This is the swinging arm of a shoulder support, which also houses its lift spring. From the pivot: an 8 mm pin runs in two bushes, 10 mm outside, with 15 mm flanges 1 mm thick on the inner side, and between the flanges stands a head 23.7 mm wide with an 11 mm nose radius. A fixed 4 mm cam on the centre plane reaches 44.5 mm out. Inside, a slide 25.5 mm wide and two 25.7 mm wheels travel along the arm, followed by a 24 mm spring. An end block seats 200 mm out, held by two M4 screws at 194 mm, 8 mm either side of the centre line, in one side only. A cuff clamp is slid on from the far end and grips the outside. The spring pushes with up to 333 N, and the wheels press across with 90 N. The arm swings from 2 to 150°, outdoors. Rubber stops end the swing: let go empty, the arm flies up, and the upper stop presses on its top wall with 1 kN, through two pads that lie 20 to 37 mm out and 6 to 14 mm either side of the centre line. We make 1,000 a year.

What goes inside sets the bore, but the upper stop sets the wall: at 1.5 mm its top would bend with 136 × (2 / 1.5)² = 242 MPa, past the yield of 170 MPa. Square 6063-T6 tube, 30 × 30 × 2 mm, has a 26 mm bore that fits slide, wheels and spring, and a plain outside for the clamp. It is sawn, milled and anodised.

Top and bottom walls stop 14 mm from the pivot, clear of the head's 11 mm nose, which leaves two side cheeks. These are rounded to 12 mm radius about the pivot. A 5.5 mm slot runs on to 46 mm in both walls, so the cam has 0.75 mm each side and about 2.5 mm at the slot's end, where it crosses the walls.

At the 10 mm bush holes the cheeks keep 2 × 2 × 14 = 56 mm², so 333 N gives 6 MPa, and the upper stop's 1 kN gives 18 MPa. That stop loads the top wall hardest: 500 N on each pad of 8 × 17 mm is 3.7 MPa, and over the 7 mm that reach in from the side wall it bends the wall with 3 × 3.7 × 7² / 2² = 136 MPa, against a yield of 170 MPa. It holds, but the squeezed rubber may spread toward the slot, so let the first arm fly up and look for a dent there. At the far end each screw takes 167 N, or 167 / (4 × 2) = 21 MPa on the wall.

CAD program (OpenSCAD, mm):

```openscad
// Arm link.

$fn = 96;

BUSH_D = 10;
LINK_W = 30;
LINK_WALL = 2;
LINK_CORNER = 3;
LINK_L = 200;
FORK_S = 14;
FORK_R = 12;
FORK_TAPER_S = 12;
FORK_CORNER = 3.5;
CAM_SLOT_W = 5.5;
CAM_SLOT_S = 46;
END_L = 12;
END_SCREW_Z = 8;
CLEAR_4 = 4.5;
LINK_IN = LINK_W / 2 - LINK_WALL;
END_SCREWS = [for (k = [-1, 1]) [END_L / 2 - LINK_L, k * END_SCREW_Z]];

module rounded_rectangle(size, r) {
    offset(r = r)
        square([size[0] - 2 * r, size[1] - 2 * r], center = true);
}

module slot(length, width) {
    hull()
        for (side = [-1, 1])
            translate([side * (length - width) / 2, 0])
                circle(d = width);
}

module tube() {
    translate([-LINK_L, 0, 0])
        rotate([90, 0, 90])
            linear_extrude(LINK_L + LINK_W / 2)
                difference() {
                    rounded_rectangle([LINK_W, LINK_W], LINK_CORNER);
                    rounded_rectangle([2 * LINK_IN, 2 * LINK_IN], LINK_CORNER - LINK_WALL);
                }
}

module fork_outline() {
    hull() {
        circle(FORK_R);
        translate([-LINK_L, -LINK_W / 2])
            square([LINK_L - FORK_TAPER_S, LINK_W]);
    }
}

difference() {
    tube();

    // the fork's rounded cheeks
    rotate([90, 0, 0])
        linear_extrude(2 * LINK_W, center = true) {
            difference() {
                translate([-FORK_TAPER_S, -LINK_W])
                    square([FORK_TAPER_S + LINK_W, 2 * LINK_W]);
                fork_outline();
            }
            circle(d = BUSH_D);
        }

    // room for the head and the cam
    linear_extrude(2 * LINK_W, center = true) {
        translate([LINK_W - FORK_S, 0])
            rounded_rectangle([2 * LINK_W, 2 * LINK_IN], FORK_CORNER);
        slot(2 * CAM_SLOT_S, CAM_SLOT_W);
    }

    for (p = END_SCREWS)
        translate([p[0], 0, p[1]])
            rotate([-90, 0, 0])
                cylinder(h = LINK_W, d = CLEAR_4);
}
```
